This is the left foot of a two-legged walking toy of 290 g, which stands on this foot alone for half of each walking cycle; 200,000 a year. Lengths run from the ankle screw, a 2.3 mm screw lying across the toy 27.2 mm above the floor. Two bosses in the leg clamp the foot there, with faces 30.6 and 32.7 mm from the body's middle plane, and the leg's skin ends 22 mm above the floor. The body's centre of mass is on the middle plane, anywhere from 25 mm ahead of the screw to 5 mm behind it, and the foot also travels 6 mm each way beneath it. The right foot is a mirror image that circles half a turn out of step, always 12 mm from its mirrored place. The foot should look three-toed and clawed, and withstand a 70 N pull downward.

The leg comes down some 32 mm to the side of the load, so an ordinary foot would let the toy fall inward. I add two flat prongs, 2.4 mm thick, to a crescent sole. The front one passes the middle plane by 9 mm and the rear one stops 3 mm short of it. On the middle plane they support from about 35 mm ahead of the screw to 15 mm behind, which covers the mass range and the travel. With the whole 2.8 N at its tip, the front prong sees about 2.8 × 22/7.7 = 8 MPa at the sole's edge.

The prongs are narrower than 12 mm where the two feet overlap, so they pass each other.

The foot is moulded in ABS, hollow from below with walls of 1.6 mm, and the three toes spread from a mound under the ankle. A tapered tongue about 2.1 mm thick rises between the leg's bosses. A slide forms its 2.5 mm screw hole, and 70 N bears there with about 15 MPa.

The model, in CadQuery:

```python
"""Left foot. x runs backward from a point 4.3 mm ahead of the ankle screw; y = 0 is the body's middle plane, with this foot at -y; z = 0 is the floor."""

import math
import cadquery as cq

WALL = 1.6
DRAFT = 3  # of the skin at its parting lines
ANKLE_Z, ANKLE_X, ANKLE_Y, LEG_SPLAY = 22, 1.5, 33.5, 5.5  # the parting leans in toward the hip
SOLE = [(-32, 13, 26, 3), (-26, 13, 35, 4.2), (-19, 15, 42, 5.6), (-8, 19, 45, 7.5), (3, 22, 43, 10), (13, 22, 37, 12.5), (23, 18.5, 29.5, 11),
    (32.5, 15.5, 24, 8)]
PRONGS = [[(-30, 23), (-31, 8), (-29.5, -8), (-26, -9), (-24.5, 6), (-19, 20)], [(25, 20), (29, 12), (31, 3), (34.5, 3), (34.5, 12), (30.5, 20)]]
PRONG_T = 2.4  # the prongs reach under the centre of mass
TOES = [(-38, 27, 0), (8, 28, 0), (50, 27, -3)]  # angle outward from straight ahead, length, drop at the claw
TOE = [(0, 6, 21.5), (0.25, 5.2, 19), (0.45, 4.8, 15.8), (0.65, 5.2, 14.4), (0.72, 4.8, 13.6), (0.77, 3.8, 12.5), (0.9, 3, 11), (1, 1.5, 7)]  # share of its length, half width, height


def tan(degrees):
    return math.tan(math.radians(degrees))


def sin(degrees):
    return math.sin(math.radians(degrees))


def cos(degrees):
    return math.cos(math.radians(degrees))


CLEAR_D = 2.5
ANKLE_SCREW = (4.3, 27.2)
TENON = (-2.4, -0.3)  # the foot's tongue, outward from the leg's parting


def ease(t):
    t = min(max(t, 0), 1)
    return t * t * (3 - 2 * t)


def row_at(rows, s):
    """A table's row at s, on curves that pass through the given rows and never overshoot them."""
    s = min(max(s, rows[0][0]), rows[-1][0])
    k = min(sum(r[0] <= s for r in rows), len(rows) - 1) - 1
    h = rows[k + 1][0] - rows[k][0]
    t, out = (s - rows[k][0]) / h, []
    for i in range(1, len(rows[0])):
        a, b, c = ((rows[j + 1][i] - rows[j][i]) / (rows[j + 1][0] - rows[j][0]) for j in (max(k - 1, 0), k, min(k + 1, len(rows) - 2)))
        p, q = (2 * m * b / (m + b) if m * b > 0 else 0 for m in (a, c))
        out.append((1 + 2 * t) * (1 - t) ** 2 * rows[k][i] + t * (1 - t) ** 2 * h * p + t * t * (3 - 2 * t) * rows[k + 1][i] + t * t * (t - 1) * h * q)
    return out


def stations(start, end, step, noses=(0, 0)):
    """Places for a loft's sections, each with the share of its full size; an end with a nose closes round over that depth."""
    a, b = start + noses[0], end - noses[1]
    turns = [[85 * k / n for k in range(1, n + 1)] for n in (max(round(2.2 * d / step), 5) if d else 0 for d in noses)]
    count = max(round((b - a) / step) - 2, 4)
    count += (1 - count - sum(map(len, turns))) % 6  # 6 n + 2 sections loft to a plain cubic surface
    return [*((a - noses[0] * sin(t), cos(t)) for t in turns[0][::-1]), *((a + (b - a) * k / count, 1) for k in range(count + 1)),
        *((b + noses[1] * sin(t), cos(t)) for t in turns[1])]


def arch(low, high, depth, crown, n_low, n_high, count, draft=DRAFT):
    """Half a section as evenly spaced (across, out) points from rim to rim: a superellipse, drafted at both rims."""
    fine = []
    for k in range(241):
        c, s = cos(180 * k / 240), sin(180 * k / 240) if k < 240 else 0
        reach, n = (crown - low, n_low) if c > 0 else (high - crown, n_high)
        out = depth * s ** (2 / n)
        fine.append((crown - math.copysign((reach - min(tan(draft) * out, 0.5 * reach)) * abs(c) ** (2 / n), c), out))
    run = [0]
    for a, b in zip(fine, fine[1:]):
        run.append(run[-1] + math.dist(a, b))
    points = [fine[0]]
    for k in range(1, count):
        s = run[-1] * k / count
        i = sum(r <= s for r in run) - 1
        points.append(tuple(p + (q - p) * (s - run[i]) / (run[i + 1] - run[i]) for p, q in zip(fine[i], fine[i + 1])))
    return [*points, fine[-1]]


def wrinkle(along, across, pitch):
    """Wavy folds a pitch apart, between -1 and 0."""
    return -sin(180 * (along + 0.3 * pitch * sin(31 * across + 17 * along)) / pitch) ** 4 * (0.7 + 0.3 * sin(43 * across - 29 * along))


def curve(points):
    """The cubic B-spline with these control points and even knots."""
    p = [cq.Vector(*point) for point in points]
    through = [
        p[0],
        p[1] * (1 / 4) + p[2] * (7 / 12) + p[3] * (1 / 6),
        *((a + b * 4 + c) * (1 / 6) for a, b, c in zip(p[2:-4], p[3:-3], p[4:-2])),
        p[-4] * (1 / 6) + p[-3] * (7 / 12) + p[-2] * (1 / 4),
        p[-1],
    ]
    return cq.Edge.makeSpline(through, tangents=[(p[1] - p[0]) * 3, (p[-1] - p[-2]) * 3],
        parameters=[float(k) for k in range(len(through))], scale=False)


def half_body(sections):
    """A loft through half sections whose rims lie in one level plane, closed by flat faces."""
    loft = cq.Solid.makeLoft([cq.Wire.assembleEdges([curve(s)]) for s in sections])
    skin = cq.Workplane(obj=loft).faces("%BSPLINE").val()
    floor = sections[0][0][2]
    ends, sides = [], []
    for e in skin.Edges():
        (ends if abs(e.Center().z - floor) > 0.1 else sides).append(e)
    rims = [cq.Edge.makeLine(e.startPoint(), e.endPoint()) for e in ends]
    outlines = [[*sides, *rims], *([e, r] for e, r in zip(ends, rims))]
    flats = [cq.Face.makeFromWires(cq.Wire.assembleEdges(edges)) for edges in outlines]
    return cq.Solid.makeSolid(cq.Shell.makeShell([skin, *flats])).fix()


def leg_y(z):
    """How far the leg's parting lies from the middle plane."""
    return ANKLE_Y - (z - ANKLE_Z) * tan(LEG_SPLAY)


def sole_sections(wall, step, count):
    """The left foot's crescent sole, or with wall the room under it."""
    out = []
    for x, share in stations(SOLE[0][0] + 5 * wall, SOLE[-1][0] - 2 * wall, step, (4, 4)):
        inner, outer, high = row_at(SOLE, x)
        mid, half = -(inner + outer) / 2, ((outer - inner) / 2 - 1.3 * wall) * share
        points = arch(mid - half, mid + half, (high - wall) * (0.4 + 0.6 * share), mid, 2.6, 2.2, count, 2 * DRAFT)
        points = [(y, w or -bool(wall)) for y, w in points]
        out.append([(x - math.copysign(tan(8), x) * w * (1 - share), y, w) for y, w in points])
    return out


def toe_sections(angle, length, drop, wall, step, count):
    """One toe of the left foot with its claw and scutes, or with wall the room under it."""
    out = []
    for s, share in stations(1 + wall, length * (1 - 0.11 * wall), step, (3, 1 + 1.5 * wall)):
        half, high = row_at(TOE, s / length)
        high += drop * ease(s / length) - wall
        scute = 0 if wall else 0.4 * wrinkle(s, 0, 2.6) * (s < 0.72 * length)
        points = arch(-(half - wall) * share, (half - wall) * share, (high + scute) * (0.7 + 0.3 * share), 0, 3.6, 3.6, count, 5)
        along = lambda w: s - math.copysign(tan(8), s - length / 2) * w * (1 - share)
        out.append([(ANKLE_X - along(w) * cos(angle) - v * sin(angle), -ANKLE_Y - along(w) * sin(angle) + v * cos(angle), w)
                for v, w in ((v, w or -bool(wall)) for v, w in points)])
    return out


def grown(points, by):
    """A polygon with every side moved outward."""
    sides = list(zip(points, [*points[1:], points[0]]))
    turn = math.copysign(1, sum(a[0] * b[1] - a[1] * b[0] for a, b in sides))
    normals = [(turn * (b[1] - a[1]) / math.dist(a, b), turn * (a[0] - b[0]) / math.dist(a, b)) for a, b in sides]
    return [tuple(p[i] + by * (m[i] + n[i]) / (1 + m[0] * n[0] + m[1] * n[1]) for i in (0, 1))
        for p, m, n in zip(points, [normals[-1], *normals], normals)]


def outline(points, z):
    """A closed polygon of the plan at height z."""
    return cq.Wire.makePolygon([cq.Vector(a, b, z) for a, b in points], close=True)


def upright(points, z0, z1, draft=0.6):
    """A polygon of the plan, drawn from z0 to z1, that widens toward z1 by its draft."""
    return cq.Solid.makeLoft([outline(grown(points, abs(z - z0) * tan(draft)), z) for z in (z0, z1)], True)


def oblong(a0, a1, b0, b1):
    return [(a0, b0), (a1, b0), (a1, b1), (a0, b1)]


def instep(wall):
    """The mound that the toes spread from, or with wall the room under it."""
    front, back, outer, inner = -5, 10, 6.8, 6
    rings = [(-wall, 3), (9, 1.8), (16, 0.8), (ANKLE_Z - wall, 0)]
    return cq.Solid.makeLoft([cq.Wire.makeEllipse((back - front) / 2 + more - wall, (outer + inner) / 2 + more - wall,
                cq.Vector((front + back) / 2, -ANKLE_Y, z), cq.Vector(0, 0, 1), cq.Vector(1, 0, 0)) for z, more in rings])


def foot_body(wall=0):
    body = cq.Workplane(obj=half_body(sole_sections(wall, 2, 16))).union(cq.Workplane(obj=instep(wall)))
    for toe in TOES:
        body = body.union(cq.Workplane(obj=half_body(toe_sections(*toe, wall, 1.5 if wall else 0.6, 20))))
    return body


x, z = ANKLE_SCREW
part = foot_body()
for prong in PRONGS:
    part = part.union(cq.Workplane(obj=upright([(a, -b) for a, b in prong], 0, PRONG_T, -12)))
part = part.cut(foot_body(WALL))


def tenon(high, front, more):
    return outline(oblong(x - front, x + 2.8 + more, -leg_y(z) - TENON[1] - more, -leg_y(z) - TENON[0] + more), high)


tongue = cq.Solid.makeLoft([tenon(ANKLE_Z - 1, 5.5, 0.04), tenon(z + 3.4, 2.4, -0.06)], True)
part = part.union(cq.Workplane(obj=tongue))  # the tongue that the leg's halves clamp
part = part.cut(cq.Workplane("XZ", origin=(x, -leg_y(z), z)).circle(CLEAR_D / 2).extrude(4, both=True))

result = part
```
